This part leads wires through the middle of a hollow robot joint and carries the ring that tells the joint's angle. It turns slowly with the output, while the motor shaft spins round it at 3,000 rpm.

Lengths run from the front face of the output flange's web:
- 0 to 4 mm: the flange's 17 mm hole, which holds the part.
- 14.5 to 103.9 mm: hollow motor shaft, 21 mm bore.
- 103.9 to 106.9 mm: lip seal for a 17 mm shaft.
- 107.4 to 112.4 mm: ball bearing, 17 mm bore; it must slide on.
- 116 to 117.6 mm: circuit board with a 19 mm hole.
- 118.9 to 125.9 mm: encoder ring, 16.98 mm bore, pressed on. Its inner lip lies at 124.9 mm and rests on a 0.8 mm shim, and its key is 2 mm wide and 2.7 mm long.

Rubber grommets for a 15 mm bore go into both ends. There is grease at the seal. Needed: 3,000 a year.

The grommets set the bore at 15 mm and the seal sets the rear at 17 mm, which leaves a 1 mm wall. A seal lip rubs on it at π × 17 mm × 50 turns a second = 2.7 m/s, so aluminium would wear. Drawn tube of 42CrMo4, turned at both ends and ground at the rear, suits both once it is hardened. As drawn it is softer than the 45 HRC that a seal lip asks for, so it is hardened and tempered to 45 to 50 HRC before the seat is ground.

Between the ends the outside is 18 mm. That keeps 1.5 mm clear of the spinning shaft and makes a shoulder at 4 mm, which stops against the flange. In front of it, 16.95 mm leaves room for adhesive in the 17 mm hole.

The ground seat begins 2 mm before the seal and measures 16.99 mm. That slides into the bearing with 0.01 mm of play and holds the encoder ring with 0.01 mm of press.

The last 1.5 mm taper to 16.2 mm, which spreads the seal's lip during assembly. A slot in the end, 2 mm wide and 3 mm deep, takes the ring's key. The slot runs 1.5 mm past the taper, where sharp edges can cut the stretched lip. So its outside edges, floor included, have a 0.2 mm break, measured after grinding. The lip could still catch in the open slot, so for assembly a plastic plug sits in the bore, with a tongue that fills the slot flush. It is pulled out once the end has passed the seal and the bearing. The whole part is 124.1 mm long.

The model, in CadQuery:

```python
"""Shoulder cable tube."""

import math
import cadquery as cq

BREAK = 0.3
BOND = 0.05
RUNNING_GAP, BAND_LAP = 0.5, 3  # at each turning seam, a band lies in a groove across the gap
PILOT = 3  # the reducer's output in its flange
CARRIER_LIP, SEAL_W = 1, 4
END_PLAY = 0.2  # the cam's thrust lifts the rotor no further: then the bearing's wave spring lies flat
BOARD_LIFT, BOARD_T, READER_H = 16, 1.6, 0.9
MOTOR_GAP, JOINT_GAP, MOTOR_SHIM, JOINT_SHIM = 0.5, 0.4, 0.5, 0.8  # the encoders' air gaps, and the middle grade of the shim that sets each
RING_DISC = 1.5
JOINT_RING_H = 7
RING_LIP = 1
KEY_W, KEY_H = 2, 3  # the joint encoder's key, in a slot in the tube's end
SLOT_BREAK = 0.2  # on the slot's outside edges, which pass under the seal's lip; a plug fills the slot meanwhile
TUBE_WALL = 1
TUBE_SLIP = 0.01
TUBE_CONE = 1.5
TUBE_SEAL_W = 3


class Size:
    """One size of joint. The origin lies on the tube's axis, 72 mm behind the front face from which the lengths above run; +z points to the rear, and the slot is at +x."""

    def __init__(s, blend, web, out_len, winding, stack, seal_cone, nose_bearing, tail_bearing, tube_bearing, rear_wall, tube_d):
        s.tube_d = tube_d
        s.front = blend + BAND_LAP  # where the next link begins
        s.z_out = -s.front - PILOT
        s.z_web = s.z_out - web
        s.z_gear = s.z_out + out_len
        s.z_bearing = s.z_gear + CARRIER_LIP
        s.z_seal = s.z_bearing + nose_bearing[2] + seal_cone
        s.z_stack = s.z_seal + SEAL_W + 1 + winding
        s.z_shoulder = s.z_stack + stack
        s.z_wall = s.z_shoulder + winding + 1.5
        s.z_preload = s.z_wall + tail_bearing[2]
        s.z_rear = s.z_preload + rear_wall
        s.z_board = s.z_rear + BOARD_LIFT
        s.z_cup = s.z_board - READER_H - MOTOR_GAP
        s.z_tail = s.z_cup - RING_DISC - MOTOR_SHIM
        s.z_steady = s.z_tail - END_PLAY - tube_bearing[2]
        s.z_tube_seal = s.z_steady - RUNNING_GAP - TUBE_SEAL_W
        s.z_ring = s.z_board + BOARD_T + READER_H + JOINT_GAP
        s.z_tube = s.z_ring + JOINT_RING_H - RING_LIP - JOINT_SHIM


ARM_DRIVE = dict(
    winding=5, seal_cone=2.5,
    nose_bearing=(35, 44, 5), tail_bearing=(30, 42, 7), tube_bearing=(17, 26, 5), rear_wall=5,
    tube_d=17)
SHOULDER = Size(blend=62, out_len=34, web=4, stack=25, **ARM_DRIVE)


def tube_outline(s):
    """Turned down at the front for the flange; ground at the rear for seal, bearing and encoder ring, with a cone that leads into the seal."""
    r, bore, seat, z_step = s.tube_d / 2, s.tube_d / 2 - TUBE_WALL, (s.tube_d - TUBE_SLIP) / 2, s.z_tube_seal - 2
    return [
        (bore, s.z_web), (r - BOND / 2 - BREAK, s.z_web), (r - BOND / 2, s.z_web + BREAK), (r - BOND / 2, s.z_out),
        (r + 0.5, s.z_out), (r + 0.5, z_step), (seat, z_step), (seat, s.z_tube - TUBE_CONE), (r - 0.4, s.z_tube), (bore, s.z_tube)]


def slot_break(s):
    """What is cut from the slot's outside edges, at 45 degrees: along seat and cone, and across the floor."""
    (seat, z_cone), (tip, z_end) = tube_outline(s)[-3:-1]
    half, floor, deep, out = KEY_W / 2, s.z_tube - KEY_H, 2 * SLOT_BREAK, s.tube_d / 2 + 0.5
    wires = []
    for z, r, more in ((floor - deep, seat, deep), (floor + deep, seat, -deep), (z_cone, seat, -deep), (z_end, tip, -deep)):
        x = math.sqrt(r**2 - half**2) - SLOT_BREAK  # where the break begins on the slot's side
        near, far = half + more, half + out - x
        wires.append(cq.Wire.makePolygon(
            [cq.Vector(x + more, -near, z), cq.Vector(out, -far, z), cq.Vector(out, far, z), cq.Vector(x + more, near, z)], close=True))
    return cq.Workplane(obj=cq.Solid.makeLoft(wires, True))


s = SHOULDER

slot = cq.Workplane("XY", origin=(s.tube_d / 2, 0, s.z_tube - KEY_H)).box(4 * TUBE_WALL, KEY_W, KEY_H, centered=(True, True, False))

tube = (
    cq.Workplane("XZ")
    .polyline(tube_outline(s)).close()
    .revolve(360, (0, 0, 0), (0, 1, 0))
    .cut(slot)
    .cut(slot_break(s))
)

result = tube
```
